A servo horn pushes and pulls a sliding pin in a drone's payload release, and this part joins the two, over pivots 14.5 mm apart. At the horn it turns on a spigot 3.95 mm in diameter and 1.5 mm long, at the pin on a screw shoulder 2.45 mm in diameter and 1.5 mm long; the pin end also runs into a pocket 5.2 mm wide. It swings up to 28° to the pin and sees 202 N either way if the servo stalls, outdoors, in 1,500 units a year.

A flat piece does this job, so it is laser-cut from 304 sheet, which needs no coating outdoors. At 1.21 mm thick it floats 0.29 mm on the 1.5 mm pivots and cannot be clamped by their screws.

The pocket limits the pin end: an eye of 4.6 mm leaves 0.3 mm a side. Around its 2.5 mm bore that leaves 2.1 mm of wall in all, and 202 N / (2.1 × 1.21) is 79 MPa, well within 304. The horn end has room for a 7 mm eye round a 4 mm bore.

The shank is 2.4 mm wide, slightly more than the small eye's two walls together, and blends into both eyes with 1.5 mm radii. A laser edge is too rough to run on, so the eyes are cut small, then drilled and reamed in a jig that also sets the 14.5 mm.

The model, in build123d:

```python
"""Link."""

from build123d import *

LINK_L, LINK_T, LINK_W, LINK_FILLET = 14.5, 1.21, 2.4, 1.5
BIG_EYE_D, BIG_BORE, SMALL_EYE_D, SMALL_BORE = 7, 4, 4.6, 2.5


def link_outline():
    with BuildSketch() as outline:
        Circle(BIG_EYE_D / 2)
        with Locations((LINK_L, 0)):
            Circle(SMALL_EYE_D / 2)
        Rectangle(LINK_L, LINK_W, align=(Align.MIN, Align.CENTER))
        fillet([v for v in outline.vertices() if abs(abs(v.Y) - LINK_W / 2) < 1e-3], LINK_FILLET)
    return outline.sketch


with BuildPart() as link:
    extrude(link_outline(), LINK_T)
    Hole(BIG_BORE / 2)
    with Locations((LINK_L, 0)):
        Hole(SMALL_BORE / 2)

result = link.part
```
